Nine cables and hoses (one of 16 mm, one of 14, one of 12, two of 10 and four of 6) rise through the middle of a robot's slewing joint, and this fixed tube keeps them apart from the turning parts and the grease. From the underside of the base's deck, z = 0, it sits in an Ø55 bore up to z 18, then passes an Ø57 bore up to z 128, which from z 70 upward is a shaft spinning at 800 rpm. A 55 × 70 × 8 lip seal runs round it from z 138 to 146, turning ±165°. We build 400 robots a year.

The seal wants a smooth, round Ø55 surface and the spinning shaft leaves only Ø57, so the outside is one straight diameter of 54.96 all the way to the chamfer at its top. That gives 1 mm of air to the shaft. C45 steel, turned from thick-walled tube, gives the lip a track that is hard enough at this slow speed.

A 48 bore leaves a wall of 3.5 mm. The nine lines fill 41% of it, so they have room to shift as the joint twists them. Both ends of the bore have a 1 mm chamfer, where the cables would otherwise rub on a sharp edge.

A collar of Ø60, 4 thick, stops against the deck's underside and sets the height; the tube is slid in from below and bonded in the deck's bore. It ends at z 148, 2 mm past the seal, with an outer chamfer that opens the lip as the seal goes on. A plain broken edge of 0.5 mm by 45° would narrow the end only to Ø53.96, where a seal for Ø55 wants about Ø51, so the lip could catch and tear or fold under. The chamfer is therefore 2 mm deep and 4 mm long, from z 144 to the end, which it narrows to Ø50.96, and its corners are rounded to a radius of 0.3; the lip runs near z 140, clear of it, and a rim of 0.5 mm, rounding included, is left beside the bore's chamfer.

The model, in build123d:

```python
"""J1 tube."""

import math
from build123d import *

CENTRE = (0, 0)
LEAD_IN = 0.5
FIT = 0.04


def steps(*stages, bore=False, edge=LEAD_IN):
    """(diameter, station) points of a stepped shaft or bore from stages (diameter, from, to), with its outside corners broken."""
    points, inward = [], 1 if bore else -1
    for k, (d, a, b) in enumerate(stages):
        way = math.copysign(edge, b - a)
        free = [not 0 <= n < len(stages) or (stages[n][0] - d) * inward > 2 * edge for n in (k - 1, k + 1)]
        points += [(d + 2 * inward * edge, a), (d, a + way)] if free[0] and d and edge else [(d, a)]
        points += [(d, b - way), (d + 2 * inward * edge, b)] if free[1] and d and edge else [(d, b)]
    return points


J1_TUBE_D = 55
J1_TUBE_BORE = 48
# in place of the broken edge at the top, a long chamfer opens the seal's lip
J1_TUBE_OUTSIDE = steps((60, -4, 0), (J1_TUBE_D - FIT, 0, 148))[:-2] + [(J1_TUBE_D - FIT, 144), (J1_TUBE_D - FIT - 4, 148)]
J1_TUBE_INSIDE = steps((J1_TUBE_BORE, -4, 148), bore=True, edge=1)
PLANES = {"X": Plane.YZ, "Y": Plane.XZ, "Z": Plane.XY}
WAYS = {"X": Vector(1, 0, 0), "Y": Vector(0, 1, 0), "Z": Vector(0, 0, 1)}


def point(axis, at, station):
    return {"X": (station, *at), "Y": (at[0], station, at[1]), "Z": (*at, station)}[axis]


def seated(axis, at, station, way=1, spin=0):
    """The place of something round whose own z runs along an axis."""
    return Plane(point(axis, at, station), x_dir=PLANES[axis].x_dir, z_dir=WAYS[axis] * way).location * Rot(0, 0, spin)


def turned(axis, outside, inside=None, spots=(CENTRE,), mode=Mode.ADD):
    """Revolves what lies between two runs of (diameter, station) points."""
    inside = inside or [(0, outside[0][1]), (0, outside[-1][1])]
    profile = list(dict.fromkeys((d / 2, w) for d, w in outside + inside[::-1]))
    with BuildSketch() as sketch:
        Polygon(*profile, align=None)
    solid = revolve(sketch.sketch.rotate(Axis.X, 90), Axis.Z, mode=Mode.PRIVATE)
    with Locations(*[seated(axis, at, 0) for at in spots]):
        add(solid, mode=mode)


with BuildPart() as tube:
    turned("Z", J1_TUBE_OUTSIDE, J1_TUBE_INSIDE)
    # both corners of the long chamfer, over which the lip slides
    fillet(tube.edges().filter_by(GeomType.CIRCLE).filter_by(lambda e: e.center().Z > 143 and e.radius > 25.2), 0.3)

result = tube.part
```
